For the last axis of a robot wrist, 400 a year, a small shaft carries drive from a belt pulley to a mitre gear, at 6,000 rpm and up to 0.56 N m. From the gear's cone tip along the shaft come the gear (bore 8 mm, back at 20 mm, set screw at 16 mm), a 0.5 mm shim, an 8 × 16 × 5 mm ball bearing from 20.5 mm, a 10 × 14 × 3 mm seal from 29.5 mm, a second such bearing from 38.5 mm, a 3 mm spacer, and an 8 mm wide pulley of bore 8 mm from 46.5 mm, with its set screw in the middle. The gear end runs in grease, nothing may reach nearer than 8 mm to the cone's tip, and the gear's thrust pushes toward the pulley.

Everything on the shaft has an 8 mm bore except the seal, so the shape is an 8 mm shaft with one Ø10 collar from 25.5 to 38.5 mm. The collar does three jobs: the seal runs on it, and each bearing is pressed home against one of its ends. The gear's thrust goes through the shim into the first bearing.

The shaft goes into the seal pulley end first, so the lip must climb from 8 to 10 mm over the collar's edge at 38.5 mm, which would cut it if it were sharp. That edge therefore has a 0.2 mm radius, which still leaves the bearing a flat face out to 9.6 mm. The radius eases only 0.2 mm of a step 1 mm high, so the shaft goes into the seal with a tapered sleeve, 10 mm outside, slipped over its pulley end up to the collar and drawn off before the second bearing goes on.

The bearing seats are 8.003 mm and the ends 7.98 mm. A bearing therefore slides over the end and is pressed only on its last few millimetres.

Each set screw gets its own 8 mm long flat, about 0.5 mm deep, so that a burr can't lock gear or pulley on the shaft.

I turn it from C45. Turning alone won't do for the collar: at 6,000 rpm the seal's lip rubs at π × 0.010 × 100 = 3.1 m/s, which takes at least 45 HRC and a face without a feed spiral, and C45 as turned is far softer. I therefore have the collar induction-hardened to 45 to 55 HRC and plunge-ground to Ra 0.2 to 0.8 µm, and the bearing seats ground to between 8.001 and 8.007 mm. The wheel may leave at most a 0.15 mm radius in the corners at the collar, so that the bearings, whose own corners are 0.2 mm, still come home. With 0.56 N m, and 7.5 mm taken for the flatted section, the shear stress is 16 × 560 / (π × 7.5³) = 7 MPa. The shaft starts 9 mm from the cone's tip and is 45.5 mm long.

CAD program (OpenSCAD, mm):

```openscad
// Cross shaft.

$fn = 96;

EPS = 0.01;

LEAD = 0.5;  // bevel at the shaft's ends and step past a bearing
FIT = 0.04;  // half of it comes off the diameter of the shaft's ends

J6_WIDTH = 6;  // the belt's width
J6_LIFT = 46.5;  // the pulleys' distance from the gear's cone tip
J6_FACE = J6_WIDTH + 2;
SHAFT_FLAT = 3.5;
SMALL_BEARING = [8, 16, 5];
TIGHT = 0.003;
SMALL_JOURNAL = SMALL_BEARING[0] + TIGHT;
SMALL_SHAFT = SMALL_BEARING[0] - FIT / 2;
TRUNNION_END = 43.5;
MITRE_BACK = 20;
MITRE_SCREW = 16;
SHAFT_END = 9;
GEAR_SHIM = 0.5;  // each gear's back bears on its bearing through a shim, which is picked in steps of 0.05 to set the mesh
GEAR_BEARING = MITRE_BACK + GEAR_SHIM;
SHAFT_TOP = J6_LIFT + J6_FACE;
SHAFT_COLLAR = 10;  // induction-hardened and plunge-ground, for the seal's lip
COLLAR_EDGE = 0.2;  // radius of the edge that enters the seal first
FLAT_LONG = 8;
CROSS_FLATS = [MITRE_SCREW - 1, J6_LIFT + J6_FACE / 2];

// The rounded upper outer corner of a half section.
function rounded(r, z, radius, steps = 8) =
    [for (i = [0 : steps])
        let (a = 90 * i / steps)
        [r - radius + radius * cos(a), z - radius + radius * sin(a)]];

// A shaft from its mitre gear up to its collar.
function gear_end(collar) =
    let (end = SMALL_SHAFT / 2, seat = SMALL_JOURNAL / 2)
    [
        [0, SHAFT_END],
        [end - LEAD, SHAFT_END],
        [end, SHAFT_END + LEAD],
        [end, MITRE_BACK],
        [seat, GEAR_BEARING],
        [seat, collar],
        [SHAFT_COLLAR / 2, collar]
    ];

// A shaft from its collar, through a bearing, to the end that carries a pulley.
function pulley_end(collar, top) =
    let (end = SMALL_SHAFT / 2, seat = SMALL_JOURNAL / 2, past = collar + SMALL_BEARING[2])
    concat(
        rounded(SHAFT_COLLAR / 2, collar, COLLAR_EDGE),
        [
            [seat, collar],
            [seat, past],
            [end, past + LEAD],
            [end, top - LEAD],
            [end - LEAD, top],
            [0, top]
        ]
    );

// Both bearings are pressed home on the ends of its collar, on which the seal runs.
function cross_shaft_profile() =
    concat(
        gear_end(GEAR_BEARING + SMALL_BEARING[2]),
        pulley_end(TRUNNION_END - SMALL_BEARING[2], SHAFT_TOP)
    );

module flat_cutter(z) {
    bottom = z - FLAT_LONG / 2;
    top = z + FLAT_LONG / 2;
    // a flat that reaches the shaft's top runs out through it
    translate([SHAFT_FLAT, -6, bottom])
        cube([3, 12, top < SHAFT_TOP ? FLAT_LONG : FLAT_LONG + EPS]);
}

difference() {
    rotate_extrude()
        polygon(cross_shaft_profile());
    for (z = CROSS_FLATS)
        flat_cutter(z);
}
```
